A levelling rod keeps a palletizing robot's load level. Each of its two ends hangs beside a cast boss, and needs something for its bearings to turn on. Distances run from the boss's face on the rod's side.

- Boss: 45 mm thick, from -45 to 0, bored 30 mm, with a machined back about 90 across.
- On the rod's side, stacked end to end: a collar from 0 to 11, then two taper bearings 32006 (30 bore) with a ring between them, up to 52.
- Beyond 52 a loose disc, with a hole for an M10 countersunk screw, must press that whole stack against the boss.

In a hard stop the rod pulls with 9 kN across the axis, midway between the bearings at 31.5. The rod swings but this part doesn't turn. It must go in by hand, through a stack that may lie 0.35 mm off centre. 600 a year.

The pin is a cantilever, so bending sizes it. At the boss's face 9,000 x 31.5 = 284 N m act on a 30 mm shank, which makes 107 MPa. Quenched and tempered 42CrMo4 bears that for good, and the 30 bore of boss and bearings can stay.

I turn it and grind the shank to 29.98, a sliding fit right through. Its 0.8 mm chamfer lifts a ring that lies 0.35 off centre.

The length does the clamping. The shank ends at 51.2, which is 0.8 short of the last bearing. So the disc never meets the pin's end, and its screw squeezes boss, collar, bearings and ring into one solid stack. For that screw the end has an M10 thread, 22 deep.

At the other end a head 70 across and 6 thick bears on the boss's back and takes the screw's pull. One straight diameter means one grinding pass.

The part in CadQuery (millimetres):

```python
"""Small pin. z points toward its threaded end, and counts from 3 mm beyond the boss's face, so each height is 3 less than in the brief."""

import math
import cadquery as cq

GAP = 3  # between a rod's eye and the boss that carries its pin
LEAD = 0.8
SNUG = 0.02
PITCH = {3: 0.5, 4: 0.7, 5: 0.8, 6: 1, 8: 1.25, 10: 1.5, 12: 1.75, 16: 2, 20: 2.5, 24: 3}

# T32006 taper bearing
bore, bearing_width = 30, 17
seal_width = 7

# The pin slides in and ends short, so that its keeper clamps boss, collar, cones and setting ring solid.
# Heights count from the eye's sealed face
cage, web, head_t, short = 3, 1, 6, 0.8  # cage: the room that each bearing needs behind its cup
boss, head, keeper_screw = 45, 70, 10
spacer = 2 * cage + web
inner = seal_width + 1  # back of the first cone
middle = inner + bearing_width  # back of the first cup
outer = middle + spacer + bearing_width  # back of the second cone


def core_of(d, depth):
    """Stock drill and depth for a tapped hole."""
    core = round(d - PITCH[d] + 0.01, 1)
    return core if core <= 13 else math.floor(2 * core) / 2, depth + 3 * PITCH[d]


back = -GAP - boss
end = outer - short
thread_depth = 2 * keeper_screw + 2
core, deep = core_of(keeper_screw, thread_depth)

result = (
    cq.Workplane("XY", origin=(0, 0, back - head_t))
    .circle(head / 2)
    .extrude(head_t)
    .edges("%CIRCLE")
    .chamfer(LEAD)
    .faces(">Z")
    .workplane()
    .circle((bore - SNUG) / 2)
    .extrude(end - back)
    .faces(">Z")
    .edges()
    .chamfer(LEAD)
    .faces(">Z")
    .workplane()
    .hole(core, deep)
    .faces(">Z")
    .workplane()
    .hole(keeper_screw, thread_depth)
)
```
